This panel is the seat of a folding camping chair, hung by its four corners from a frame. Datum: the frame's middle, x to the right seen from the front, y rearward.

- Rear corners: round clamping rings, 36 mm outside, at (±215.4, 215.4). Each needs a 20.2 mm opening and eight 3 mm stud holes on a 14.7 mm radius.
- Front corners: oblong clamping rings, 60 mm along x by 42 mm with corners of 5 mm radius, at (-205.5, -222.7) and (205.5, -202.2). Each needs an opening of 46.2 × 20.2 mm and twelve 3 mm stud holes, six along x at 10 mm pitch in two rows 31 mm apart.
- Separate patches double the panel at the rings.
- Edge tape, 8 mm wide on each face, must clear the rings.
- Pull at each corner: 443 N. Width: at least 400 mm.
- Taut, it stops the opening frame; folded, it is limp. Outdoors.
- 200,000 a year.

The panel has to carry tension when open and crumple when folded, so it is cloth: 0.5 mm coated polyester, which bears wet and is cut in stacks with a steel-rule die. One stroke also punches the holes, so their spacing, which sets how far the frame opens, is repeatable.

The outline follows from the rings and the tape. The sides at x = ±246 leave 10.5 mm outside the front rings, of which the tape takes 8. At the rear outer corner of the right ring, where the side already runs in, only 8.7 mm are left, so the tape clears the ring by just 0.7 mm there. Sewn-on tape wanders by about 1 mm, so the ring can land on it. The outline's corner at y = -190 must move to y = -175 on both sides: the side then runs in only behind the ring, and the tape clears it by 2.5 mm. The front edge at y = -256 and the rear one at 246 leave at least 12 mm. Between the corners the sides are cut in to ±228, which still gives 456 mm of seat. Rounded corners suit the tape.

The two front openings are 20.5 mm out of line, so the panel has a right way up. It is cut about 2 mm wider than it spans, which lets the middle hang 15 mm.

The part in FreeCAD (millimetres):

```python
"""Seat."""

from math import atan2, cos, pi, radians, sin, tan
import FreeCAD as App
import Part
from FreeCAD import Vector

TUBE = 16
BRACE_PITCH = 535
OPEN = 44
PLAY = 0.25  # along an end rivet, beside a brace
WALL = 4
WALL_IN = 3
PIVOT = 23
COLLAR = 1.5
RING_PLAY = 0.1
STUD_D = 3
EYELET_BORE = 17
EYELET_STUDS = (14.7, 8)
GROMMET_X = 205.5
GROMMET_SLOT = 26
GROMMET_STUDS = (10, 31, 6, 2)  # pitches and counts, along and across
CLOTH = 0.5
CLOTH_ROOM = 500  # more than any panel reaches from its origin
SEAT_X, SEAT_FRONT, SEAT_REAR, SEAT_WAIST, SEAT_REAR_R = 246, -256, 246, 228, 15
HOLLOW, SEAT_DIP = (30, 155), 15  # the seat slopes down from the outer half width to the inner one, by SEAT_DIP
SPAN = BRACE_PITCH * cos(radians(OPEN))
CORNER = SPAN / 2 + PIVOT
BRACE_OFF = WALL / 2 + PLAY + TUBE / 2  # a brace's axis from the middle of its wall
LEFT, RIGHT = -1, 1
TIP_Y = {side: WALL_IN - CORNER + side * BRACE_OFF for side in (LEFT, RIGHT)}
COLLAR_HOLE = EYELET_BORE + 2 * (COLLAR + RING_PLAY)


def rounded(corners):
    """The closed profile through rounded corners, each given as (u, v, radius)."""
    points = [Vector(u, v, 0) for u, v, _ in corners]
    bends = []
    for i, (p, (*_, r)) in enumerate(zip(points, corners)):
        a = (p - points[i - 1]).normalize()
        b = (points[(i + 1) % len(points)] - p).normalize()
        half = a.getAngle(b) / 2
        start = p - a * (r * tan(half))
        middle = p + (b - a).normalize() * (r / cos(half) - r)
        end = p + b * (r * tan(half))
        bends.append((r, start, middle, end))
    edges = []
    for i, (r, start, middle, end) in enumerate(bends):
        edges.append(Part.LineSegment(bends[i - 1][3], start).toShape())
        if r:
            edges.append(Part.Arc(start, middle, end).toShape())
    return Part.Face(Part.Wire(edges))


def both_sides(right):
    return [(-u, v, r) for u, v, r in reversed(right) if u] + right


def drape(height):
    """The corners of the sagging line, at a height over the cloth's underside."""
    lean = height * tan(atan2(SEAT_DIP, HOLLOW[1] - HOLLOW[0]) / 2)
    return both_sides([
        (HOLLOW[0] - lean, height - SEAT_DIP, 100 - height),
        (HOLLOW[1] - lean, height, 100 + height),
        (SEAT_X + 5, height, 0),
    ])


def upright(face):
    """A face in the XY plane, extruded by CLOTH_ROOM up and down."""
    return face.translated(Vector(0, 0, -CLOTH_ROOM)).extrude(Vector(0, 0, 2 * CLOTH_ROOM))


def punch(x, y, diameter):
    return Part.makeCylinder(diameter / 2, 2 * CLOTH_ROOM, Vector(x, y, -CLOTH_ROOM))


SEAT_EDGE = [(SEAT_X, SEAT_FRONT, 10), (SEAT_X, -190, 30), (SEAT_WAIST, -130, 150), (SEAT_WAIST, 60, 300), (SEAT_X, 160, 200), (SEAT_X, SEAT_REAR, SEAT_REAR_R)]
SEAT_SHAPE = both_sides(SEAT_EDGE)

section = rounded(drape(0) + drape(CLOTH)[::-1]).rotated(Vector(0, 0, 0), Vector(1, 0, 0), 90)
cloth = section.translated(Vector(0, -CLOTH_ROOM, 0)).extrude(Vector(0, 2 * CLOTH_ROOM, 0))
result = cloth.common(upright(rounded(SEAT_SHAPE)))

# what is punched for the collars and studs of the grommets and eyelets
h, r = GROMMET_SLOT / 2, COLLAR_HOLE / 2
slot = upright(Part.Face(Part.Wire([
    Part.LineSegment(Vector(-h, -r, 0), Vector(h, -r, 0)).toShape(),
    Part.Arc(Vector(h, -r, 0), Vector(h + r, 0, 0), Vector(h, r, 0)).toShape(),
    Part.LineSegment(Vector(h, r, 0), Vector(-h, r, 0)).toShape(),
    Part.Arc(Vector(-h, r, 0), Vector(-h - r, 0, 0), Vector(-h, -r, 0)).toShape(),
])))
pitch_x, pitch_y, count_x, count_y = GROMMET_STUDS
stud_r, stud_count = EYELET_STUDS
for side in (LEFT, RIGHT):
    grommet_holes = [slot.translated(Vector(side * GROMMET_X, TIP_Y[side], 0))]
    for i in range(count_x):
        for j in range(count_y):
            x = side * GROMMET_X + (i - (count_x - 1) / 2) * pitch_x
            y = TIP_Y[side] + (j - (count_y - 1) / 2) * pitch_y
            grommet_holes.append(punch(x, y, STUD_D))
    eyelet_holes = [punch(side * CORNER, CORNER, COLLAR_HOLE)]
    for i in range(stud_count):
        angle = 2 * pi * i / stud_count
        eyelet_holes.append(punch(side * CORNER + stud_r * cos(angle), CORNER + stud_r * sin(angle), STUD_D))
    result = result.cut(grommet_holes).cut(eyelet_holes)

Part.show(result)
```
